The single button of a household robot needs a piece that brings lamplight up to the sign in its cap and passes the finger's push down to the start switch. Measured down from the cap's top face, the sign's slots, 1.2 mm wide, run through the first 2 mm (an open ring 9.1 mm across and a bar in its gap); below them is a round seat of 12 mm, open at 3.7; a return spring, 11 mm outside and 9.8 inside, pushes up at 4.0; and the switch's 3.5 mm plunger stands at 13.4, over which we want 0.4 mm of play. The lamps sit beside the switch and shine through an 8.6 mm hole between depths 10 and 12, the button clicks at 3.7 N, and we need 100,000 a year.

One piece can do both jobs if it is stiff and lets light through, so I mould it in translucent white polycarbonate.

A disc of 11.9 mm fits the 12 mm seat. It is 2 mm thick and so ends at a depth of 4.0, just proud of the seat's mouth, where the spring can bear on it. On top, the ring and the bar stand 2 mm high and fill the slots flush with the cap. They are 1.1 mm wide, which leaves 0.05 on each side.

A 4 mm stem goes down through the spring to a depth of 13.0, which gives the 0.4 mm of play. It tapers by 1 degree to 3.7 mm at its tip. The spring takes part of the 3.7 N; even all of it would load that tip with only 3.7 N / 10.7 mm2 = 0.35 MPa, so strength doesn't set its size. I keep it thin because the light has to pass round it: over 2 mm stay free on every side in the 8.6 mm hole.

The model, in FreeCAD:

```python
"""Light guide. z counts up from the floor under the robot; the cap's top face lies at z = 80 (TOP)."""

import math
import FreeCAD as App
import Part
from FreeCAD import Vector

THIN = 2
DRAFT = 1
TOP = 80
SIGN_R, SIGN_W = 4.5, 1.1  # window of the status lamp
GUIDE_D = 12
GUIDE_STEM = 4
BUTTON_PLAY = 0.4
PCB = 1.6
BOARD_Z = 58
TACT_H = 7


def tan(degrees):
    return math.tan(math.radians(degrees))


def peg(d, z0, z1, angle=DRAFT):
    """A round boss of diameter d at z0, drafted toward z1."""
    height = abs(z1 - z0)
    base, way = Vector(0, 0, z0), Vector(0, 0, math.copysign(1, z1 - z0))
    if not angle:
        return Part.makeCylinder(d / 2, height, base, way)
    return Part.makeCone(d / 2, d / 2 - height * tan(angle), height, base, way)


def lamp_sign(z0, z1):
    """An open ring and a bar: the window of the status lamp."""
    w = SIGN_W / 2
    middle = SIGN_R - w
    start, end = 222, 222 + 276

    def polar(r, degrees, along=0):
        """The point at r and degrees, moved along the tangent."""
        a = math.radians(degrees)
        return Vector(r * math.cos(a) - along * math.sin(a), r * math.sin(a) + along * math.cos(a), z0)

    half_turn = (start + end) / 2
    ring = [
        Part.Arc(polar(middle + w, start), polar(middle + w, half_turn), polar(middle + w, end)),
        Part.Arc(polar(middle + w, end), polar(middle, end, w), polar(middle - w, end)),
        Part.Arc(polar(middle - w, end), polar(middle - w, half_turn), polar(middle - w, start)),
        Part.Arc(polar(middle - w, start), polar(middle, start, -w), polar(middle + w, start)),
    ]

    x0 = -SIGN_R * 0.6 - SIGN_R / 2 + w
    x1 = -SIGN_R * 0.6 + SIGN_R / 2 - w
    bar = [
        Part.LineSegment(Vector(x0, -w, z0), Vector(x1, -w, z0)),
        Part.Arc(Vector(x1, -w, z0), Vector(x1 + w, 0, z0), Vector(x1, w, z0)),
        Part.LineSegment(Vector(x1, w, z0), Vector(x0, w, z0)),
        Part.Arc(Vector(x0, w, z0), Vector(x0 - w, 0, z0), Vector(x0, -w, z0)),
    ]

    return [
        Part.Face(Part.Wire([curve.toShape() for curve in outline])).extrude(Vector(0, 0, z1 - z0))
        for outline in (ring, bar)
    ]


guide = peg(GUIDE_D - 0.1, TOP - THIN, TOP - 2 * THIN, 0)
stem = peg(GUIDE_STEM, TOP - 2 * THIN, BOARD_Z + PCB + TACT_H + BUTTON_PLAY)
guide = guide.multiFuse([stem, *lamp_sign(TOP - THIN, TOP)]).removeSplitter()

result = guide
Part.show(result)
```
